Background: a satellite receiver screws onto the top of a short pole on a survey boat, and comes off after each day's work.

Requirements:
- Pole: aluminium tube, 32 mm outside, 28.8 mm bore, cut square. The part is fixed in its end for good.
- Receiver: 1.2 kg, 62 mm high, with a flat foot 40 mm across and a 5/8-11 UNC socket 16 mm deep. It must tighten against a flat face, square to the pole.
- A hand may push the receiver sideways with 100 N at half its height.
- Outdoors, wet, rinsed with fresh water.
- Low weight matters, as it sits high on a small boat.
- 300 a year.

Everything here is round and shares one axis, so it is turned from 6061-T6 bar in two set-ups and anodised.

The lower end is a 28.7 mm spigot, 22 mm long, which leaves 0.05 mm all round for adhesive in the pole. It is bored to 24 mm for 16 mm of its length to save weight. A 4 mm collar, as wide as the pole, covers the tube's end and gives the receiver its seat.

The stud stands 14 mm above the collar, 2 mm short of the socket's bottom, so the receiver tightens on the collar and not on the stud's tip. A 4 mm relief of 12.6 mm diameter under the thread lets it run right down. That is also the weakest section: 100 N x 31 mm / 196 mm³ = 16 MPa, which is low for this alloy.

The part in OpenSCAD (millimetres):

```openscad
// Pole stud.

$fn = 96;
eps = 0.01;

SPIGOT_L = 22;
POLE_D = 32;
POLE_WALL = 1.6;
SPIGOT_R = POLE_D / 2 - POLE_WALL - 0.05;
SPIGOT_BORE = 24;
STUD_BORE_L = 16;
STUD_D = 15.875;
STUD_L = 14;
STUD_COLLAR = 4;
STUD_RELIEF = [12.6, 4];  // diameter, length

// Outer profiles as [radius, z] corners
STUD_SPIGOT = [
    [SPIGOT_R - 1, -SPIGOT_L],
    [SPIGOT_R, 1 - SPIGOT_L],
    [SPIGOT_R, 0],
    [POLE_D / 2, 0],
    [POLE_D / 2, STUD_COLLAR]
];
STUD_END = [
    // thread relief
    [STUD_RELIEF[0] / 2, STUD_COLLAR],
    [STUD_RELIEF[0] / 2, STUD_COLLAR + STUD_RELIEF[1]],
    [STUD_D / 2, STUD_COLLAR + STUD_RELIEF[1]],
    [STUD_D / 2, STUD_COLLAR + STUD_L - 1.5],
    [STUD_D / 2 - 1.5, STUD_COLLAR + STUD_L]
];

// A solid of revolution about z, its outer profile closed along the axis.
module revolved(outside) {
    rotate_extrude()
        polygon(concat(
            [[0, outside[0][1]]],
            outside,
            [[0, outside[len(outside) - 1][1]]]
        ));
}

module stud() {
    difference() {
        revolved(concat(STUD_SPIGOT, STUD_END));
        translate([0, 0, -SPIGOT_L - eps])
            cylinder(d = SPIGOT_BORE, h = STUD_BORE_L + eps);
    }
}

stud();
```
